Pressing this key makes a motorised pipette strip its used tip. It sits at the top of a pointed oval panel, above three smaller keys that each have one raised dot.
- It must feel different from those keys through a glove.
- Beneath it, on a circuit board, is a 3 N snap dome, 4 mm across and 0.2 mm high, to be flattened by 0.35 mm of travel.
- Opening, from the dome's centre: 4.9 mm down to a lower edge bowed to 57 mm radius, 6.2 mm up to a rounded point. It is 16.9 mm wide at the lower corners, 12.6 mm at 0.7 mm up and 7 mm at 4.7 mm up.
- The panel round the opening lies 1.8 to 3.0 mm in front of the board.
- Below the opening, a 0.9 mm web of the panel parts it from the smaller keys' openings. Those keys' flanges lie behind the web's lower half.
- The handle's skin, which the key continues, is 6.2 mm in front on the centre line and about 5.4 mm at the lower corners.
- Foam 1.5 mm thick on the board, with a 4.2 mm hole round the dome, pushes the key out; the panel must retain it.
- At most 5 N; 70% ethanol; 10,000 a year.

Stripping a tip by mistake spoils a sample, so this key has to be known by touch. Three ribs, 4.3 mm long and 1.6 mm apart, stand 0.3 mm proud where the smaller keys have a single dot. The middle one lies 1.1 mm below the dome's centre, which draws the finger close to the place where the key works best.

PC-ABS is moulded to the opening's outline with 0.13 mm of clearance, and the face follows the handle's curve. A solid key would be over 4 mm thick and would sink as it cooled. It is hollowed from behind instead, to a 1.5 mm face and walls of about 1 mm.

One pip stands in the hollow. It ends 0.35 mm from the board, which is 0.15 mm of free travel plus the dome's 0.2 mm. A flange behind the panel overlaps the opening's edge by 0.37 mm and keeps the key in. The foam has 1.1 mm left behind the flange, so it is squeezed by 0.4 mm at rest and brings the key back.

CAD program (build123d, mm):

```python
"""Eject key, placed as in the handle: z runs up from the handle's lower end, y to the rear from the plane between its halves.

The dome's centre is at x 0, z 88.3, on the board's front face at y -9.4.
"""

from functools import cache
from math import cos, hypot, pi, radians, sin, tan
from build123d import *

FRONT = -1
ROWS = [(0, 11.6, 11.6, 11.6, 2, -0.01), (10, 11.9, 13, 12.5, 2.3, 0), (20, 12.3, 14.3, 13.9, 2.7, 0), (30, 13, 15.2, 15.7, 3.1, 0),
        (40, 13.9, 15.7, 17.4, 3.4, 0), (50, 14.7, 16, 18.5, 3.7, 0), (60, 15, 16, 18.8, 3.8, 0), (70, 14.9, 16, 18.7, 3.8, 0),
        (80, 14.4, 15.8, 18.5, 3.6, 0), (88, 14, 15.6, 18.6, 3.2, 0.02), (93, 14.1, 15.7, 19.6, 2.9, 0.05),
        (96.5, 15, 16.4, 21.8, 2.6, 0.08), (99.4, 17, 18, 25, 2.3, 0.1)]
PANEL = [(0, 15.5), (2.6, 16.4), (5.3, 19.8), (7.3, 24.6), (8.7, 29.5), (10.4, 39), (11.5, 49), (12, 60), (11, 73.5), (8.6, 83.6),
         (6.3, 89), (3.5, 93), (0, 94.5)]  # half the outline round window and keys
WINDOW_TOP, KEY_ROW, KEY_SPLIT = 73.3, (82.9, 83.6), (4, 3.1)  # row: at the middle and the ends; split: below and above
POCKET_Y, FLOOR_Y, WEB, KEY_PLAY, KEY_TRAVEL = -12.4, -11.2, 0.9, 0.15, 0.35
FLANGE = 0.7
KEY_DOTS, KEY_DOT_Z, KEY_RIBS = {"left": -7.2, "middle": 0, "right": 7.2}, 76.6, (85.6, 87.2, 88.8)
DOMES = {"left": (-6.9, 77.5), "middle": (0, 77.5), "right": (6.9, 77.5), "eject": (0, 88.3)}
KEY_PIP = 1.1
BOARD_Y = -8.4
BOARD_T = 1


def upright(y):
    """The plane at y, seen from the front: x to the right, z up."""
    return Plane.XZ.offset(-y)


def stand(solid, plane, places, length, mode):
    add([plane.location * Pos(*place) * Rot(180 * (length < 0), 0, 0) * solid for place in places], mode=mode)


def pin(plane, places, d, length, taper=0, mode=Mode.ADD):
    """Round bosses or holes that stand on the plane and narrow by taper."""
    less = abs(length) * tan(radians(taper))
    stand(Solid.make_cone(d / 2, d / 2 - less, abs(length)) if taper else Solid.make_cylinder(d / 2, abs(length)), plane, places, length, mode)


def section(side, z, half, front, rear, fullness, rise):
    """Points on the front or rear half of a rounded section, which leans in from the parting plane."""
    depth, n, rise = (front, fullness, rise) if side == FRONT else (rear, min(fullness, 2.5), min(rise, 0.01))
    points = []
    for k in range(17):
        c, s = cos(k * pi / 16), abs(sin(k * pi / 16))
        r = (abs(c) ** n + s ** n) ** (-1 / n)
        y = depth * r * s
        points.append(((half - y * 0.02 * (n - 1.5)) * r * c, side * y, z - rise * y))
    return points


def lofted(side, rows):
    """A smooth half body through the rows, closed by flat faces."""
    skin = Face.make_surface_from_array_of_points([section(side, *row) for row in rows], tol=0.005, min_deg=3, max_deg=3)
    foot, *seams, top = skin.edges().sort_by(Axis.Z)
    chords = [Edge.make_line(edge @ 0, edge @ 1) for edge in (foot, top)]
    return Solid(Shell([skin, *[Face(Wire(rim)) for rim in ([foot, chords[0]], [top, chords[1]], seams + chords)]])).fix()


@cache
def handle(side, inset=0):
    """One half of the handle's solid shape, inset under its skin."""
    rows = []
    for below, row, above in zip([ROWS[0], *ROWS], ROWS, [*ROWS[1:], ROWS[-1]]):
        sizes = [row[i] - inset * hypot(1, (above[i] - below[i]) / (above[0] - below[0])) for i in (1, 2, 3)]
        rows.append((row[0], *sizes, *row[4:]))
    return lofted(side, rows)


@cache
def panel(grow=0):
    """The pointed oval round window and keys."""
    points = [Vector(*p) for p in PANEL + [(-x, z) for x, z in PANEL[-2:0:-1]]]
    oval = Edge.make_spline(points, periodic=True)
    return Face(Wire([Edge.make_spline([p + oval.tangent_at(p).rotate(Axis.Z, -90) * grow for p in points], periodic=True)]))


def key_outline(name, grow=0):
    """The opening for one key: its share of the panel, less half a web."""
    (middle, ends), (low, high), foot = KEY_ROW, KEY_SPLIT, WINDOW_TOP - WEB / 2
    radius = 9 ** 2 / 2 / (ends - middle)
    with BuildSketch() as share:
        if name == "eject":
            with Locations((0, middle + radius)):
                Circle(radius)
        else:
            left, right = {"left": ((-15, -15), (-low, -high)), "middle": ((-low, -high), (low, high)), "right": ((low, high), (15, 15))}[name]
            Polygon((left[0], foot), (right[0], foot), (right[1], middle + 2), (left[1], middle + 2), align=None)
            with Locations((0, middle + radius)):
                Circle(radius, mode=Mode.SUBTRACT)
        offset(amount=grow - WEB / 2, kind=Kind.INTERSECTION)
        add(panel(grow), mode=Mode.INTERSECT)
    return share.sketch


def raised(outline, y0, y1, taper=0, mode=Mode.ADD):
    """An outline on the front, drawn from y0 forward to y1 and narrowing by taper."""
    face, box = outline.face(), outline.bounding_box()
    far = face.scale(1 - 2 * (y0 - y1) * tan(radians(taper)) / min(box.size.X, box.size.Y), about=box.center())
    if taper:
        add(Solid.make_loft([(upright(y0) * face).outer_wire(), (upright(y1) * far).outer_wire()], ruled=True), mode=mode)
    else:
        extrude(upright(y0) * face, y0 - y1, dir=(0, -1, 0), mode=mode)


name = "eject"

with BuildPart() as marks:
    with BuildSketch(upright(POCKET_Y)):
        if name == "eject":
            with Locations(*[(0, z) for z in KEY_RIBS]):
                Rectangle(4.3, 0.7)
        else:
            with Locations((KEY_DOTS[name], KEY_DOT_Z)):
                SlotOverall(1.9, 1.2)
    extrude(amount=8)
    add(handle(FRONT, -0.3), mode=Mode.INTERSECT)
with BuildPart() as hollow:
    raised(key_outline(name, -1.2), FLOOR_Y + 1.2, -20, 1)
    add(handle(FRONT, 1.5), mode=Mode.INTERSECT)
with BuildPart() as key:
    raised(key_outline(name, -KEY_PLAY), FLOOR_Y, -20, 0.8)
    add(handle(FRONT), mode=Mode.INTERSECT)
    raised(key_outline(name, 0.35), FLOOR_Y + FLANGE, FLOOR_Y)
    add(marks.part)
    add(hollow.part, mode=Mode.SUBTRACT)
    pin(upright(BOARD_Y - BOARD_T - KEY_TRAVEL), [DOMES[name]], KEY_PIP, 4.85, -2.5)

result = key.part
```
